- The part joins the two front castors of a 300 kg rack carrier and lets them swing across the vehicle, so that an uneven floor is followed.
- Datum: centre line at floor level.
- Pivot: a horizontal axis along the direction of travel, on the centre line, 48 mm up. A steel sleeve of 26 mm outside diameter is welded in there.
- Castors: swivels 197 mm to each side, wheels of 50 mm, trail 22 mm. Their top plates reach in to 152 mm.
- Each castor hangs from an 8 mm seat plate whose underside is 67 mm up. The seats reach in to 104 mm and are welded to this part.
- Floor plate above: underside at 80 mm. Swing: 1.18 degrees each way.
- Loads: 1,300 N up at each castor in an emergency stop; or 830 N up with 620 N backward when rolling on to a 5 mm sill.
- 200 a year, dry indoor use.

Two loads decide the section: bending upward in a stop, and bending backward at a sill. One plate on edge, laser-cut from 15 mm S235, takes both and welds readily. Only the sleeve's 26.2 mm hole is milled.

At the pivot it is 44 mm deep. Less the hole that is 3,820 mm³, so 1,300 N x 197 mm gives 67 MPa. The sill governs the thickness: about 43 MPa upward and 69 backward, 112 of 235 together. A 10 mm plate would reach about 220. Both sums count on the sleeve to bridge its hole: with the hole bare, the 15 mm plate would see 183 MPa backward and 226 together, next to no margin. So the sleeve must be welded all round on both faces of the plate.

The underside rises from 26 mm above the floor near the middle to 49 at the ends, as the moment falls and the swivelling wheels need room. The top steps down from 70 to 67 mm at 104 mm out, which gives each seat an edge to butt against. The beam ends 144 mm out, so a weld can run round its end in the 8 mm before the castor's plate.

The model, in build123d:

```python
"""Castor beam."""

from functools import cache
from build123d import *

def moved(points, origin):
    return [(origin[0] + x, origin[1] + y) for x, y in points]


FLOOR_Z = 86
PLATE_T = 6
UNDER_Z = FLOOR_Z - PLATE_T
CASTOR_X = 197
CASTOR_PLATE = (90, 70)
CASTOR_D = 63
FRONT_CASTOR_D = 50  # lower, to leave room for their beam and its swing
FRONT_CASTOR_Z = UNDER_Z - CASTOR_D + FRONT_CASTOR_D
WHEEL_D = 150
AXLE_Z = WHEEL_D / 2
SPINDLE_R = 49
PIVOT_Z = 48
SLEEVE_D = 26
SLEEVE_HOLE = SLEEVE_D + 0.2
BELLY_Z = AXLE_Z - SPINDLE_R
BACK_Z = 70
BEAM_T = 15
BEAM_BELLY_X = 20
BEAM_END_H = 18
WELD_LAND = 8
BEAM_END_X = CASTOR_X - CASTOR_PLATE[0] / 2 - WELD_LAND  # the seat's weld runs round the beam's end, clear of the castor's plate
TONGUE_X = 104
BEAM_HALF = [(BEAM_BELLY_X, BELLY_Z), (BEAM_END_X, FRONT_CASTOR_Z - BEAM_END_H), (BEAM_END_X, FRONT_CASTOR_Z), (TONGUE_X, FRONT_CASTOR_Z), (TONGUE_X, BACK_Z)]


@cache
def make_castor_beam():
    """About its pivot; x points to the left and y up."""
    half = moved(BEAM_HALF, (0, -PIVOT_Z))
    with BuildPart() as beam:
        with BuildSketch():
            Polygon(*half, *[(-x, y) for x, y in half[::-1]], align=None)
        extrude(amount=BEAM_T)
        Hole(SLEEVE_HOLE / 2)
    return beam.part


result = make_castor_beam()
```
